- Floor on which two battery packs slide into a drone's fuselage. It also steadies the frame that holds the rear leg.
- Datum: x aft from the nose, y from the middle; underside at z = 236.
- Packs: 3.6 kg each, 76 wide, middles at y = ±39, resting at x = 785 to 965. They slide in from x = 594. Design for 3 g.
- Front wall: rear face at x = 582, slot 40 wide. Leg frame: front face at x = 1284, 6 thick, slots 20 wide at y = ±45.
- Side plates: inner faces at y = ±80.1, 4 thick, slots 20 long at x = 865, 1005 and 1200.
- Rear stop: 6 thick from x = 965.1, tabs 20 wide at y = ±40.
- A frame from x = 781.5 to 787.5 passes the tray through a mouth 160 wide and is glued to it. A gate's toe, 3.4 × 19, drops in just ahead of it.
- Screw heads stand 5 mm ahead of the leg frame within y = ±18.
- 60 a year.

The packs weigh 7.2 kg, 212 N at 3 g, and the floor is held along both sides where they rest. Plywood of 4 mm, cut by laser, is light and glues well to its neighbours.

One sheet runs the whole way from the front wall to the leg frame. A short tray would carry the packs just as well, but the long one also props the leg frame against tipping.

Tabs on all four edges locate the tray in its neighbours before the glue sets. The floor stays whole under the packs. Ahead of them the windows are only 40 mm wide, which leaves each pack a strip of 18 mm on either side to slide on. Behind the stop nothing slides, so the windows grow to 56 mm.

The toe's slot is 4 mm wide, loose enough to find by feel. A notch 8 mm deep and 40 mm wide clears the screw heads.

The part in CadQuery (millimetres):

```python
"""Battery tray, drawn with its underside at z = 0; x and y are the drone's. The packs slide on it. It runs on aft to brace the leg frame, notched round the screw heads there."""

import cadquery as cq

PORT, STARBOARD = -1, 1
SIDES = (PORT, STARBOARD)
BOND = 0.1
PLY = 4
THICK_PLY = 6
THICK_PLATE = 3.42
TAB = 20
HATCH_REAR = 785
BAY_WALL_X = 578
LEG_FRAME_X = 1284
MAIN_FRAME_X = HATCH_REAR - 3.5  # it lies across the hatch's seam
BAY_HALF = 80
TRAY_TAB_X = (865, 1005, 1200)
REAR_TAB_Y = 45
STOP_TAB_Y = 40
PACK, PACK_X, PACK_Y = (180, 76, 135), 785, 39  # 12S4P lithium-ion packs, placed for balance

STOP_X = PACK_X + PACK[0] + BOND


def stop_slots():
    return [(STOP_X + THICK_PLY / 2, side * STOP_TAB_Y, THICK_PLY, TAB) for side in SIDES]


x0, x1 = BAY_WALL_X + PLY + BOND, LEG_FRAME_X - BOND
tabs = [(x, 0, TAB, 2 * (BAY_HALF + PLY)) for x in TRAY_TAB_X] + [(x0, 0, 2 * PLY, 2 * TAB)] + [(x1, side * REAR_TAB_Y, 2 * THICK_PLY, TAB) for side in SIDES]
slots = stop_slots() + [(MAIN_FRAME_X - THICK_PLATE / 2, 0, THICK_PLATE + 0.4, TAB), (x1, 0, 16, 40)]

tray = cq.Workplane("XY").pushPoints([((x0 + x1) / 2, 0)]).rect(x1 - x0, 2 * BAY_HALF).extrude(PLY)

for x, y, width, height in tabs:
    tray = tray.union(cq.Workplane("XY").pushPoints([(x, y)]).rect(width, height).extrude(PLY))

for x, wide in ((680, 40), (1075, 56), (1205, 56)):
    for side in SIDES:
        window = cq.Workplane("XY").pushPoints([(x, side * PACK_Y)]).rect(116, wide).extrude(PLY).edges("|Z").fillet(15)
        tray = tray.cut(window)

for x, y, width, height in slots:
    tray = tray.cut(cq.Workplane("XY").pushPoints([(x, y)]).rect(width + 2 * BOND, height + 2 * BOND).extrude(PLY))

result = tray
```
